The sideways thruster of an underwater vehicle hangs between the two arms of a bent fork, and something must fill the room between them and make the joint stiff. The motor is a cylinder of 80 mm, 100 mm long; from its propeller end, it has an M6 thread on each of two opposite sides at 25 mm. The arms are 5 mm thick and 92 mm apart inside, with 6.6 mm holes over those threads and 5.5 mm holes 50 mm further back. The propeller pushes with 130 N, either way, 115 mm ahead of the motor's end and across the line of the screws, so it tries to swing the motor about them. Four are needed a year, for use in sea water.

The thrust acts 140 mm from the M6 screws and turns the motor about them with 18 N m. A sleeve that fits the motor closely can pass this to the fork's second pair of holes, 50 mm back: 364 N, or 182 N a screw.

So the part is a plain ring, 92 mm outside to fill the fork and 80.2 mm inside to slide over the motor. It is 80 mm long, so it lies wholly on the motor and holds it along its length. Two 6.6 mm holes let the M6 screws through to the motor. The rear pair is tapped M5 in the 5.9 mm wall, because the motor has no threads there.

I turn it from 6061 tube, break its edges by 1 mm and anodise it.

The model, in CadQuery:

```python
"""Sway collar. z runs back along the motor from the propeller's axis at z = 0; the motor's propeller end is at z = 115."""

import cadquery as cq

CLEAR = {2.5: 2.9, 3: 3.4, 4: 4.5, 5: 5.5, 6: 6.6, 8: 9}  # ISO 273, medium
MOTOR_D = 80
SOCKET_OD = 92
SOCKET_MOUTH = 125
MOTOR_SCREW_AT = 140
COLLAR = 80
COLLAR_SCREW_AT = 190


def motor_screw_holes(d, z=MOTOR_SCREW_AT):
    return cq.Workplane("XZ").center(0, z).circle(d / 2).extrude(SOCKET_OD, both=True)


def make_sway_collar():
    r, bore = SOCKET_OD / 2, MOTOR_D / 2 + 0.1
    return (
        cq.Workplane("XY", origin=(0, 0, SOCKET_MOUTH))
        .circle(r)
        .circle(bore)
        .extrude(COLLAR)
        .faces("<Z or >Z")
        .edges()
        .chamfer(1)
        .cut(motor_screw_holes(CLEAR[6]))
        .cut(motor_screw_holes(5, COLLAR_SCREW_AT))  # keep the thruster from swinging in the fork
    )


result = make_sway_collar()
```
